In a servo motor's holding brake, this disc turns with the shaft at up to 5000 rpm and is gripped between two flat steel faces by 165 N when current fails, to hold at least 1.27 N m. Its hub has twelve straight splines 3 mm wide, with 22 mm root and 26 mm tip diameter; from the front steel face as datum, full teeth run from 0.95 to 5.05 mm, the rear face stands at 2.6 mm when gripped and has a 34 mm bore, and spacers round the disc leave a circle of 52.5 mm. The disc must slide freely on the hub with under 0.5° of play, work dry, and be made 30,000 times a year.

Torque depends on friction and radius, so the disc is made wholly of resin-bonded lining compound, with a friction of about 0.4. It is pressed and cured in a shut mould, spline included.

Only an outer ring rubs, from 42.5 to 51.5 mm diameter. The web inside it lies 0.2 mm lower on both sides. Holding torque is 2 × 0.4 × 165 N × 23.6 mm = 3.1 N m, at a pressure of 165/664 = 0.25 MPa. The rim clears the spacers by 0.5 mm.

The compound is weak on the spline's flanks. A 31 mm collar therefore rises through the rear face's bore to 4.4 mm. It lengthens contact with full teeth from 1.45 to 3.45 mm and brings flank pressure to about 5 MPa, on the 1.3 mm of each flank that the rounded corners leave.

Flank play of 0.08 mm gives 0.4° at a 12 mm radius. Both rubbing faces are turned to 2.6 mm after moulding, since this thickness helps set the brake's air gap.

The part in build123d (millimetres):

```python
"""Friction disc."""

import math
from build123d import *

DISC_T = 2.6
DISC_D = 51.5
DISC_RING_D = 43
DISC_STOCK = 0.2
DISC_RELIEF, DISC_COLLAR_D, DISC_COLLAR_H = 0.2, 31, 4.4
SPLINES, SPLINE_W, SPLINE_ROOT_D, SPLINE_TIP_D = 12, 3, 22, 26
HUB_PLAY, SPLINE_ROOM = 0.08, 0.2  # on the flanks, and at root and tip; the held shaft rocks by 0.9 degrees in all, as the hub's key and the front steel face have play too


def drawn(points, plane=Plane.XZ):
    """A closed outline, by default of (radius, z); a third number rounds that corner."""
    with BuildSketch() as sketch:
        with BuildLine():
            Polyline(*[p[:2] for p in points], close=True)
        make_face()
        for radius in sorted({p[2] for p in points if len(p) > 2}):
            rounded = [p[:2] for p in points if len(p) > 2 and p[2] == radius]
            fillet([v for v in sketch.vertices() if any(math.dist((v.X, v.Y), p) < 0.001 for p in rounded)], radius)
    return plane * sketch.sketch


def chips(contour, air):
    """What a lathe takes off down to this contour, coming from z = air."""
    return drawn([*contour, (contour[-1][0], air), (contour[0][0], air)])


def spline(play=0.0, room=0.0):
    """Straight-sided teeth of the brake's hub; with play and room, their seat in the disc."""
    with BuildSketch() as teeth:
        with PolarLocations(0, SPLINES):
            Rectangle(SPLINE_TIP_D, SPLINE_W + play, align=(Align.MIN, Align.CENTER))
        Circle(SPLINE_TIP_D / 2 + room, mode=Mode.INTERSECT)
        Circle(SPLINE_ROOT_D / 2 + room)
        fillet(teeth.vertices(), 0.3)
    return teeth.sketch


def friction_disc_moulding():
    low, high, ring, web, collar = -DISC_STOCK, DISC_T + DISC_STOCK, DISC_RING_D / 2, DISC_T - DISC_RELIEF, DISC_COLLAR_D / 2
    with BuildPart() as disc:  # only the outer ring rubs
        revolve(drawn([(0, DISC_RELIEF), (ring - 0.5, DISC_RELIEF), (ring, low), (DISC_D / 2, low), (DISC_D / 2, high), (ring, high), (ring - 0.5, web),
                       (collar + 0.5, web), (collar, DISC_COLLAR_H), (0, DISC_COLLAR_H)]), Axis.Z)
        extrude(spline(HUB_PLAY, SPLINE_ROOM), DISC_COLLAR_H, mode=Mode.SUBTRACT)
    return disc.part


with BuildPart() as disc:
    add(friction_disc_moulding())
    for z, air in ((0, -1), (DISC_T, DISC_T + 1)):  # faced to thickness, which sets the air gap
        revolve(chips([(DISC_RING_D / 2 - 1, z), (DISC_D, z)], air), Axis.Z, mode=Mode.SUBTRACT)

result = disc.part
```
